A cabinet's rear wall is 2 mm steel sheet with a service opening, closed by a screwed cover. Fitters will take that cover off many times, and the sheet is too thin to hold a thread. Design the piece that takes the screws along one side of the opening.

Datum is the middle of the screw row, on the wall's inner face. The wall has four 7 mm holes at ±65 and ±195 mm along the row. M6 × 12 screws come through from outside and stand 7 mm past the inner face. The edge of the opening runs parallel to the row, 12 mm away, and nothing may show in it. On the other side the cabinet's side wall is 41 mm away. Nobody can hold a nut in there. We need 400 a year.

Four loose nuts cannot be held from inside, so one strip carries all four threads and is welded to the wall before painting. It is cut from 6 mm S235 plate, which welds readily to the sheet, and then tapped.

Six millimetres gives an M6 screw one diameter of thread. The 2 mm wall would give it two turns. The screw's end stands 1 mm out at the back, so every turn of the strip is used.

The strip is 20 mm wide and centred on the row, so its edge stays 2 mm behind the edge of the opening. It is 440 mm long, which leaves 25 mm past the outer holes for welds away from the threads. The wall's 7 mm holes take up small errors in placing it.

The part in FreeCAD (millimetres):

```python
"""Nut strip. The screw row runs along y; the face at z = 6 lies on the wall, so the brief's datum is at (0, 0, 6)."""

import FreeCAD as App
import Part
from FreeCAD import Vector

DECK_T = 6
HATCH = (260, 440)
HATCH_PITCH = 130


def tapped(at, along, m, thread):
    """What the tap takes out; threads are plain, at the major diameter."""
    return Part.makeCylinder(m / 2, thread, at, along)


HATCH_ROWS = [(k - 1.5) * HATCH_PITCH for k in range(4)]
NUT_STRIP_HOLES = [tapped(Vector(0, y, DECK_T), Vector(0, 0, -1), 6, DECK_T) for y in HATCH_ROWS]

piece = Part.makeBox(20, HATCH[1], DECK_T, Vector(-20 / 2, -HATCH[1] / 2, 0))
result = piece.cut(NUT_STRIP_HOLES)
Part.show(result)
```
